- Carries the gripper of a pick-and-place robot and is turned by a small reducer.
- Datum: the shoulder of the reducer's shaft, pointing down.
- Shaft: plain, 13 mm, 19.5 mm long, with an M4 thread in its end. The middle of its bearings is 16 mm above the datum.
- A 30 × 42 × 7 bearing sits 12.5 to 19.5 mm below the datum, in a housing that ends at 20 mm and has a 35 mm bore above the bearing.
- Side access: a 4.5 mm hole for a key, 10 mm beside the axis (to the right, seen from outside) and 5 mm down; a 3 mm zeroing pin, 5.5 mm down, which enters 105° clockwise from the key, seen from above.
- Gripper face: ISO 9409-1-31.5-4-M5.
- Load: 8 kg at 2 g, 100 mm under the face; 18 N m peak, reversing. It must not drop if its joint to the shaft works loose.
- Near packed goods.
- 120 a year.

The shaft has no key, so torque must pass by clamping, and the payload's tilt must not land on the small reducer alone. One turned piece of 303 stainless does both; shaft bore and bearing journal are cut in one chucking so that they run true.

The hub is 29.6 mm across and slit. A cross cut frees one jaw, and an M4 screw of class 12.9, tightened to 4.5 N m, closes it on the shaft. I estimate a grip of 24 N m against 18; an 8.8 screw at 3 N m would give only 16, and slip. A second M4 screw, up through the centre, draws the hub to the shaft's shoulder and holds the flange if the clamp slips. It is set with threadlocker, since a flange that slips to and fro could otherwise unscrew it.

The journal is 30.01 mm, tight in the bearing, which rests on a 33 mm shoulder. With the face 33 mm under the datum, a side load of 157 N acts 149 mm from the reducer's bearings. The tool bearing, 32 mm from them, takes 157 × 149/32 = 0.73 kN.

The 40 mm disc starts 0.5 mm below the housing. A blind 3 mm hole in the hub takes the zeroing pin.

CAD program (FreeCAD, mm):

```python
"""Tool flange. Its hub is clamped on the reducer's plain shaft; the centre screw draws it to the shaft's shoulder, and keeps it from dropping.

z points up, and z = 0 lies 1 mm under the shaft's shoulder, which is the brief's datum.
"""

import math
import FreeCAD as App
import Part
from FreeCAD import Vector

TOOL_BEARING = (30, 42, 7)
TOOL_BEARING_Z = -18.5
TOOL_BEARING_FIT = 0.01
WRIST_SHAFT = 13
WRIST_SHOULDER_Z = 1
FLANGE_D, FLANGE_T, FLANGE_FACE, FLANGE_SHOULDER, FLANGE_TURN = 40, 12.5, -32, 33, 45
FLANGE_PILOT, FLANGE_PILOT_H, FLANGE_PCD, FLANGE_DOWEL, FLANGE_WELL, FLANGE_FLOOR, FLANGE_WEB = 20, 6, 31.5, 5, 10, -19, 4.5
CLAMP_D, CLAMP_Z, CLAMP_CUT, CLAMP_SLIT = 29.6, -10, 1, 3.175  # the flange's clamp hub: one jaw is cut free
CLAMP_SCREW_X = 10
CLAMP_SCREW_Z = -4
CLAMP_SEAT = 6
CLAMP_WELL = 7.5
TOOL_MASTER_D, TOOL_MASTER_Z, TOOL_MASTER_H, TOOL_MASTER_ANGLE = 3, -4.5, 5, 210  # a pin through the housing, into the hub, sets the tool's zero; the angle is the housing's, in which the flange then stands turned by FLANGE_TURN
PITCH = {3: 0.5, 4: 0.7, 5: 0.8, 6: 1, 8: 1.25, 10: 1.5, 12: 1.75}
CLEAR = {3: 3.4, 4: 4.5, 5: 5.5, 6: 6.6, 8: 9}
THREAD_DEPTH = {"bracket": 16, "cover": 10, "edge": 14, "reducer": 16, "motor": 18, "stud": 20.5, "wrist": 7, "port": 8, "clip": 10, "tool": 7}
LEAD_IN = 0.5
UP = Vector(0, 0, 1)


def polar(radius, angle):
    return radius * math.cos(math.radians(angle)), radius * math.sin(math.radians(angle))


def ring_of(pcd, count, start=0):
    return [polar(pcd / 2, start + 360 * k / count) for k in range(count)]


def half_section(points):
    """The (radius, z) outline of a round piece."""
    corners = [Vector(r, 0, z) for r, z in points]
    return Part.Face(Part.makePolygon(corners + corners[:1]))


def bore(part, d, depth, origin, inward):
    return part.cut(Part.makeCylinder(d / 2, depth, origin, inward))


def tapped(part, d, depth, origin, inward):
    """A blind thread, drilled three pitches deeper."""
    part = bore(part, d, depth, origin, inward)
    return bore(part, round(d - PITCH[d], 1), depth + 3 * PITCH[d], origin, inward)


def tool_master(diameter, turn=0):
    """Where the tool's zeroing pin enters a round face, and its way in."""
    origin = Vector(*polar(diameter / 2, TOOL_MASTER_ANGLE - turn), TOOL_MASTER_Z)
    inward = Vector(*polar(-1, TOOL_MASTER_ANGLE - turn), 0)
    return origin, inward


FLANGE_SCREWS, FLANGE_DOWEL_AT, FLANGE_DOWEL_H = ring_of(FLANGE_PCD, 4), polar(FLANGE_PCD / 2, -FLANGE_TURN), 8
JOURNAL_D = TOOL_BEARING[0] + TOOL_BEARING_FIT

back, top, bore_r, journal, pilot = FLANGE_FACE + FLANGE_T, WRIST_SHOULDER_Z, WRIST_SHAFT / 2, CLAMP_Z - CLAMP_CUT, FLANGE_FACE + FLANGE_PILOT_H
flange = half_section([
    (FLANGE_PILOT / 2 + LEAD_IN, FLANGE_FACE), (FLANGE_D / 2 - LEAD_IN, FLANGE_FACE), (FLANGE_D / 2, FLANGE_FACE + LEAD_IN), (FLANGE_D / 2, back),
    (FLANGE_SHOULDER / 2, back), (FLANGE_SHOULDER / 2, TOOL_BEARING_Z), (JOURNAL_D / 2, TOOL_BEARING_Z), (JOURNAL_D / 2, journal - LEAD_IN), (CLAMP_D / 2, journal),
    (CLAMP_D / 2, top - LEAD_IN), (CLAMP_D / 2 - LEAD_IN, top), (bore_r + 0.3, top), (bore_r, top - 0.3), (bore_r, FLANGE_FLOOR),
    (CLEAR[4] / 2, FLANGE_FLOOR), (CLEAR[4] / 2, FLANGE_FLOOR - FLANGE_WEB), (FLANGE_WELL / 2, FLANGE_FLOOR - FLANGE_WEB), (FLANGE_WELL / 2, pilot),
    (FLANGE_PILOT / 2, pilot), (FLANGE_PILOT / 2, FLANGE_FACE + LEAD_IN)]).revolve(Vector(0, 0, 0), UP, 360)

flange = flange.cut(Part.makeBox(FLANGE_D, CLAMP_SLIT, top - journal, Vector(0, -CLAMP_SLIT / 2, journal)))
flange = flange.cut(Part.makeBox(FLANGE_D, FLANGE_D, CLAMP_CUT, Vector(-FLANGE_D / 2, -FLANGE_D, journal)))

screw, along = Vector(CLAMP_SCREW_X, -CLAMP_D / 2, CLAMP_SCREW_Z), Vector(0, 1, 0)
flange = bore(flange, CLAMP_WELL, CLAMP_D / 2 - CLAMP_SEAT, screw, along)
flange = bore(flange, CLEAR[4], CLAMP_D / 2, screw, along)
flange = bore(flange, 4, CLAMP_D, screw, along)

# the pin's hole starts 1 mm outside the hub
flange = bore(flange, TOOL_MASTER_D, TOOL_MASTER_H + 1, *tool_master(CLAMP_D + 2, FLANGE_TURN))

for p in FLANGE_SCREWS:
    flange = tapped(flange, 5, THREAD_DEPTH["tool"], Vector(*p, FLANGE_FACE), UP)

dowel = Vector(*FLANGE_DOWEL_AT, FLANGE_FACE)
flange = bore(flange, FLANGE_DOWEL, FLANGE_DOWEL_H, dowel, UP)
flange = bore(flange, FLANGE_DOWEL - 0.2, FLANGE_DOWEL_H + 1, dowel, UP)

result = flange.removeSplitter()
Part.show(result)
```
